This is the top half of a toy quadcopter's body: it carries four rotor guards and lets air reach the motors. Heights are from the floor, radii from the centre along four arms at 45° to the nose. It meets the lower shell at z = 39, on an outline 39 mm from the centre between arms, 19.4 mm wide at the necks and 15 mm in radius round the rotor axes at 110; a step there is 0.5 mm inside the outline and 1.1 deep. Screws, 1.7 x 6, rise at radius 56 (head z = 42.8, joint 44, in a 3.9 mm collar) and 12.2 mm either side of each rotor axis (35.8, 38), where they also clamp the motor holders' ears, 1 mm thick with their top at 38.

Guards sit at z = 46, with a 4.2 mm socket, 3.2 deep, and 2 x 7 screw (head z = 50.8) at 117.6, pulling 24 N, and 2.4 mm pegs at 108, ±5.7. Rotor sleeves are 4.8 mm across, gears reach z = 42, motors stand at 98.9, and a 5.4 mm lens lies in the nose seam. Stay below z = 60. We need 100,000 yearly.

Everything on this shell can draw along z, so it is moulded in ABS without slides. The skin is 0.9 mm and thickens to 1.4 mm at the top of the dome, where the melt enters and spreads. A lip 0.6 mm thick and 0.9 mm deep drops into the lower shell's step with 0.1 mm of play, and lines up the seam.

All twelve closing screws bite into 3.6 mm bosses from below, so their heads don't show on top. Each guard gets a 4 mm spigot, 3.2 mm high, that locates it as well as taking its screw. The pilot is blind, so the screw cannot reach the gear underneath. Three gussets spread the 24 N pull from that boss into the pod, and a heel rib outboard supports the guard against tipping.

A 7.4 mm hole clears each turning sleeve. Air passes through a 4 mm vent over each motor, 1.5 mm slots in the pods and narrower gills along the arms.

The model, in build123d:

```python
"""Upper shell."""

import math
from bisect import bisect
from functools import cache
from itertools import accumulate
from build123d import *

ARM = 110  # centre to rotor axis
ARM_ANGLES = (45, 135, 225, 315)  # front left, rear left, rear right, front right
DRAFT = 1
CORE_DRAFT = 0.6  # on the gussets and the pods' screw bosses
SHUT_DRAFT = 3  # where steel shuts on steel
SCREW_L = 6
PILOT_D = 1.35
BOSS_D = 3.6
TIP_ROOM = 0.6
GUARD_SCREW_L = 7
GUARD_PILOT_D = 1.6
WALL = 0.9  # the least that ABS fills
SEAM = 39
BAND = 5.5  # upright wall of the lower shell, not built here
SKIRT = 0.5
LIP_T = 0.6
LIP_H = 0.9
LIP_PLAY = 0.1
WAIST, POD_R, POD_TOP = 39, 15, 45.5
RIM = [(36, 20.3), (45, 15.8), (60, 12), (75, 10), (87, 9.7), (96, 11), (104, 13.9)]  # r, s between waist and pod
CREST = ((0, 58.5, 0.65, 2), (20, 57, 0.65, 2), (40, 53.5, 0.7, 2), (60, 49.5, 0.85, 2.2), (85, 46.3, 0.9, 3), (100, POD_TOP, 0.9, 4))
MODULE = 0.3
PINION_TEETH = 10
GEAR_TEETH = 64
CENTRES = MODULE * (PINION_TEETH + GEAR_TEETH) / 2
MOTOR_R = ARM - CENTRES
GATE_WALL = 1.4  # the dome thickens toward its top, where the melt spreads from the gate
COLUMN_HOLE_D, MOTOR_VENT_D = 7.4, 4
POD_SLOTS = ((94.6, 7.5, 3.2), (98.9, 8.6, 3.4), (103.2, 10, 3.6))  # r, s, length
POD_SLOT_W = 1.5
GILLS = ((55, 9.7, 3.6), (59, 9.1, 3.2), (63, 8.6, 2.8), (67, 8.3, 2.2))  # r, s, length
GILL_W = 1.2
RIDGE = ((-9, 26, -0.2), (3, 18.5, 0.6), (12, 14, 0.9), (22, 11, 0.9), (34, 9.3, 0.8), (50, 7.8, 0.6), (70, 7, -0.2))
RIDGE_FORM, RIDGE_ROOT = ((1.14, 0), (1.02, 0.2), (0.92, 0.72), (0.8, 1), (0.6, 0.75), (0.35, 0.38), (0.08, 0)), 0.3  # shares of s and of the height
TOWER_R, TOWER_TOP = 56, 44  # the screw in each arm, and the height at which its bosses meet
WELL_FLOOR = 1.2
GUARD_SEAT, GUARD_BOSS_H = 46, 3.6
SPIGOT_D = 4
SPIGOT_H = 3.2
HEEL_R, HEEL_W = 13.2, 1.6  # a rib that carries the middle spoke at the pod's rim
GUSSETS, GUSSET_L = (-50, 0, 50), 9  # under the pod's top, from the guard's boss to the wall
GUARD_SCREW = 7.6  # outboard of the rotor axis
PEG_AT = (-2, 5.7)
PEG_D = 2.4
PEG_PLAY = 0.25
PEG_PAD_D = 4.2
FORK_H = 4.8
MOTOR_FACE = 37  # also the underside of the holder's plate
PLATE_T = 1
EAR_S = 12.2
LENS_D = 5.4
LENS_BACK = 33.6
LENS_L = 6.4
LENS_FLANGE = 7.4
LENS_PLAY = 0.12
LED_FLANGE_D = 3.8
ARMS = [Rot(0, 0, angle) for angle in ARM_ANGLES]


def lean(height, angle=DRAFT):
    return height * math.tan(math.radians(angle))


def post(d, z0, z1, x=0, y=0, draft=DRAFT):
    """A round boss or core pin, d across at z1 and wider toward z0."""
    axis = Plane((x, y, z0), x_dir=(0.6, 0.8, 0), z_dir=(0, 0, z1 - z0))
    return Solid.make_cone(d / 2 + lean(abs(z1 - z0), draft), d / 2, abs(z1 - z0), axis) if draft else Solid.make_cylinder(d / 2, abs(z1 - z0), axis)


def block(size, z0, z1, x=0, y=0, draft=DRAFT, corner=0):
    """A rib, pad or core, of that size at z1 and wider toward z0."""
    more = lean(abs(z1 - z0), draft)
    with BuildPart() as part:
        with BuildSketch(Plane((x, y, z0), x_dir=(1, 0, 0), z_dir=(0, 0, z1 - z0))):
            if corner == size[0] / 2:
                SlotOverall(size[1] + 2 * more, size[0] + 2 * more, 90)
            elif corner:
                RectangleRounded(size[0] + 2 * more, size[1] + 2 * more, corner + more)
            else:
                Rectangle(size[0] + 2 * more, size[1] + 2 * more)
        extrude(amount=abs(z1 - z0), taper=draft)
    return part.part.solid()


def on_arms(shapes):
    return [arm * shape for arm in ARMS for shape in shapes]


def between(rows, x):
    """The row at x, on curves that pass through the given rows, never overshoot them and start level."""
    if x >= rows[-1][0]:
        return rows[-1][1:]
    rates = [[(v - u) / (b[0] - a[0]) for u, v in zip(a[1:], b[1:])] for a, b in zip(rows, rows[1:])]
    level = [0] * len(rates[0])
    slopes = [level, *([2 * p * q / (p + q) if p * q > 0 else 0 for p, q in zip(a, b)] for a, b in zip(rates, rates[1:])), level]
    k = bisect([row[0] for row in rows], x) - 1
    step = rows[k + 1][0] - rows[k][0]
    t = (x - rows[k][0]) / step
    return [(1 + 2 * t) * (1 - t) ** 2 * a + t * (1 - t) ** 2 * step * p + t * t * (3 - 2 * t) * b + t * t * (t - 1) * step * q
            for a, b, p, q in zip(rows[k][1:], rows[k + 1][1:], slopes[k], slopes[k + 1])]


def steps(a, b, count):
    return [a + (b - a) * k / count for k in range(count + 1)]


@cache
def rim_line():
    """The seam's outline on one side of an arm, from the waist to the pod."""
    corner = WAIST / math.sqrt(2)
    points = [Vector(*p) for p in [(corner, corner), *RIM, (ARM, POD_R)]]
    run = [0, *accumulate((b - a).length for a, b in zip(points, points[1:]))]
    return Edge.make_spline(points, [Vector(1, -1).normalized(), Vector(1, 0)], parameters=run, scale=False)


@cache
def rim_point(share, inset=0.0):
    """A point on that outline, as r + s j."""
    point, way = rim_line().position_at(share), rim_line().tangent_at(share)
    return complex(point.X, point.Y) - 1j * complex(way.X, way.Y) * inset


def rim_band(outer, inner, z0, z1):
    """An upright wall that follows the seam, between two distances inside it; without inner, all that it encloses."""
    def plan(inset):
        side = Edge.make_spline([Vector(p.real, p.imag) for p in (rim_point(share, inset) for share in steps(0, 1, 32))])
        end = Edge.make_three_point_arc((ARM, POD_R - inset), (ARM + POD_R - inset, 0), (ARM, inset - POD_R))
        return Wire(on_arms([side, side.mirror(Plane.XZ), end]))

    return Solid.extrude(Pos(0, 0, z0) * Face(plan(outer), [plan(inner)] if inner else []), (0, 0, z1 - z0))


@cache
def skin_rule(rows, wall):
    """The height and the inset at which the curved skin starts, and the point on it over or under r + s j."""
    way = 1 if rows[0][1] > SEAM else -1
    base, inset = (SEAM, wall) if way > 0 else (SEAM - BAND + 0.6 * wall, wall + lean(BAND))
    squares = [rim_point(share, inset) ** 2 for share in steps(0, 1, 240)]  # squared, the waist is a line of symmetry
    reach = [p.real for p in squares]

    def lifted(point):
        square = point**2
        k = min(max(bisect(reach, abs(square.real)), 1), len(reach) - 1)
        share = min((abs(square.real) - reach[k - 1]) / (reach[k] - reach[k - 1]), 1)
        across = min(abs(square.imag) / (squares[k - 1].imag + (squares[k].imag - squares[k - 1].imag) * share), 1)
        top, upright, flat = between(rows, abs(point))
        rise = (upright - 1 + math.sqrt((1 - upright) ** 2 + 4 * upright * (1 - across**flat))) / (2 * upright)
        return Vector(point.real, point.imag, base + (top - way * wall - base) * rise)

    return base, inset, lifted


@cache
def hull(rows, wall=0.0):
    """The X-shaped body above the seam; with wall, the room inside it.
    Half an arm is lofted through sections that fan out from the waist to the pod, mirrored, and closed by the pod's round end."""
    base, inset, lifted = skin_rule(rows, wall)
    sections = []
    for share in steps(0, 1, 28):
        edge = rim_point(share, inset)
        ridge = edge.real - edge.imag**2 / edge.real * (1 - share**2)
        sections.append([*(lifted(ridge + (edge - ridge) * math.sin(turn)) for turn in steps(0, math.pi / 2, 20)[:-1]), Vector(edge.real, edge.imag, base)])
    side = [Face.make_surface_from_array_of_points(sections, tol=0.008, min_deg=3, max_deg=3)]
    if base < SEAM:
        low = side[0].edges().sort_by(Axis.Z)[-1]
        high = Edge.make_spline([Vector(p.real, p.imag, SEAM) for p in (rim_point(share, wall) for share in steps(0, 1, 16))])
        side += Shell.make_loft([Wire([low]), Wire([high])], ruled=True).faces()
    pod = [Face.revolve(face.edges().sort_by(Axis.X)[-1], -180, Axis((ARM, 0, 0), (0, 0, 1))) for face in side]
    skin = Shell(on_arms([*side, *(face.mirror(Plane.XZ) for face in side), *pod]))
    seam = [e for e in skin.edges() if all(abs((e @ t).Z - SEAM) < 1e-4 for t in (0, 0.5, 1))]
    return Solid(Shell([*skin.faces(), Face(Wire(seam))])).fix()


def ridges(wall=0.0):
    """The two ridges on the dome, steep outside and running out toward its middle; with wall, the room under them."""
    lifted, sections = skin_rule(CREST, wall)[2], []
    for r in steps(RIDGE[0][0], RIDGE[-1][0], 20):
        s, height = between(RIDGE, r)
        crest = [lifted(complex(r, s * across)) + Vector(0, 0, (height + RIDGE_ROOT) * up - RIDGE_ROOT) for across, up in RIDGE_FORM]
        under = [crest[-1], *(Vector(r, p.Y, crest[0].Z - 1.5) for p in (crest[-1], crest[0])), crest[0]]
        sections.append(Wire([Edge.make_spline(crest, parameters=[RIDGE_FORM[0][0] - across for across, _ in RIDGE_FORM]), *(Edge.make_line(a, b) for a, b in zip(under, under[1:]))]))
    return [arm * Solid.make_loft(sections) for arm in ARMS[1::2]]


def hollowed(outer, room):
    """The shell between a body and the room inside it, both open at the seam."""
    lids = [[f for f in body.faces().filter_by(GeomType.PLANE) if abs(f.center().Z - SEAM) < 1e-3 and abs(f.normal_at().Z) > 0.99] for body in (outer, room)]
    walls = [f for body, lid in zip((outer, room), lids) for f in body.faces() if f not in lid]
    return Solid(Shell([*walls, *lids[0][0].cut(*lids[1]).faces()])).fix()


def pilot(z0, z1, x=0, y=0, d=PILOT_D):
    """The core pin for a tapping screw that enters at z0, with its lead-in."""
    way = math.copysign(1, z1 - z0)
    return post(d, z0, z1, x, y, 0).fuse(post(d - 0.2, z0, z0 + way * 0.6, x, y, 30))


def lens_seat():
    """The room for the nose lens and its lamp, half in each shell."""
    with BuildPart() as seat:
        with BuildSketch(Plane.XY.offset(SEAM)):
            barrel, lamp, tip = LENS_D / 2 + LENS_PLAY, LED_FLANGE_D / 2 + LENS_PLAY, LENS_BACK + LENS_L
            Polygon((LENS_BACK - 2, 0), (tip + 0.5, 0), (tip, barrel), (LENS_BACK + 0.5, barrel), (LENS_BACK + 0.5, lamp), (LENS_BACK - 1.7, lamp), align=None)
        revolve(axis=Axis((0, 0, SEAM), (1, 0, 0)))
    return seat.part.solid()


EARS, EAR_TOP = [(ARM, side * EAR_S) for side in (1, -1)], MOTOR_FACE + PLATE_T
SHELL_SCREWS = [(TOWER_R, 0, TOWER_TOP - WELL_FLOOR, TOWER_TOP), *((r, s, MOTOR_FACE - WELL_FLOOR, EAR_TOP) for r, s in EARS)]
LIP_OUT, LIP_IN = SKIRT + LIP_PLAY, SKIRT + LIP_PLAY + LIP_T


def pod_bosses(z0):
    """The bosses that reach from z0 down to the holders' ears, each joined to the pod's wall."""
    web = POD_R - LIP_OUT - LIP_T / 2 - EAR_S
    return on_arms([post(BOSS_D, z0, EAR_TOP, r, s, CORE_DRAFT).fuse(block((BOSS_D - 0.8, web), z0, EAR_TOP, r, s + math.copysign(web / 2, s), CORE_DRAFT)) for r, s in EARS])


@cache
def upper_body():
    with BuildPart() as body:
        add(hull(CREST))
        add(ridges())
        # Each guard is screwed down on a spigot, and rests on a heel outboard of it and two pads inboard.
        add(on_arms([post(SPIGOT_D, SEAM + 1, GUARD_SEAT + SPIGOT_H, ARM + GUARD_SCREW).fuse(
                         block((HEEL_R - GUARD_SCREW, HEEL_W), SEAM + 1, GUARD_SEAT, ARM + (HEEL_R + GUARD_SCREW) / 2)),
                     *(post(PEG_PAD_D, SEAM + 1, GUARD_SEAT, ARM + PEG_AT[0], side * PEG_AT[1]) for side in (1, -1))]))
    return body.part


@cache
def upper_room():
    with BuildPart() as room:
        add(hull(CREST, WALL))
        add(rim_band(LIP_IN, None, SEAM - 1, CREST[0][1] - GATE_WALL), mode=Mode.INTERSECT)
        add(ridges(WALL))
        add([*on_arms([post(BOSS_D, CREST[0][1], TOWER_TOP, TOWER_R), post(SPIGOT_D - 0.2, GUARD_SEAT, GUARD_SEAT - GUARD_BOSS_H, ARM + GUARD_SCREW)]),
             *pod_bosses(GUARD_SEAT)], mode=Mode.SUBTRACT)
        gusset = block((GUSSET_L, WALL), GUARD_SEAT, GUARD_SEAT - GUARD_BOSS_H + 0.1, GUSSET_L / 2 + 1.2, draft=CORE_DRAFT)
        add(on_arms([Pos(ARM + GUARD_SCREW, 0) * Rot(0, 0, angle) * gusset for angle in GUSSETS]), mode=Mode.SUBTRACT)
    return room.part


@cache
def upper_lip():
    """What hangs below the seam: the lip, which is open at the lens, and the ends of the pods' bosses."""
    with BuildPart() as lip:
        add(rim_band(LIP_OUT, LIP_IN, SEAM - LIP_H, SEAM))
        add(block((4, LENS_FLANGE), SEAM + 1, SEAM - LIP_H - 1, WAIST, draft=0), mode=Mode.SUBTRACT)
        add(pod_bosses(SEAM))
    return lip.part


def upper_cores():
    """What is hollowed from inside: the screws' pilots and the seat of the lens."""
    return [*on_arms([pilot(mouth, head + SCREW_L + TIP_ROOM / 2, r, s) for r, s, head, mouth in SHELL_SCREWS]), lens_seat()]


def upper_slots():
    """The slots in the pods and the gills in the arms."""
    return on_arms([block((width, length), CREST[2][1], SEAM + 1, r, side * s, 0, width / 2)
                    for rows, width in ((POD_SLOTS, POD_SLOT_W), (GILLS, GILL_W)) for r, s, length in rows for side in (1, -1)])


def upper_holes():
    """The holes for the rotors' sleeves, the motors' vents and the guards' pegs and screws."""
    holes = [post(d, GUARD_SEAT + 1, POD_TOP - 2, r, draft=SHUT_DRAFT) for d, r in ((COLUMN_HOLE_D, ARM), (MOTOR_VENT_D, MOTOR_R))]
    pegs = [post(PEG_D + PEG_PLAY - 0.2, GUARD_SEAT + 0.5, POD_TOP - 2, ARM + PEG_AT[0], side * PEG_AT[1], SHUT_DRAFT) for side in (1, -1)]
    # The pilot is blind, so that no screw reaches the gear under it.
    return on_arms([*holes, *pegs, pilot(GUARD_SEAT + SPIGOT_H, GUARD_SEAT + FORK_H - GUARD_SCREW_L - TIP_ROOM, ARM + GUARD_SCREW, d=GUARD_PILOT_D)])


with BuildPart() as shell:
    add(hollowed(upper_body(), upper_room()))
    add(upper_lip())
    add(upper_cores(), mode=Mode.SUBTRACT)
    add([*upper_slots(), *upper_holes()], mode=Mode.SUBTRACT)

result = shell.part
```
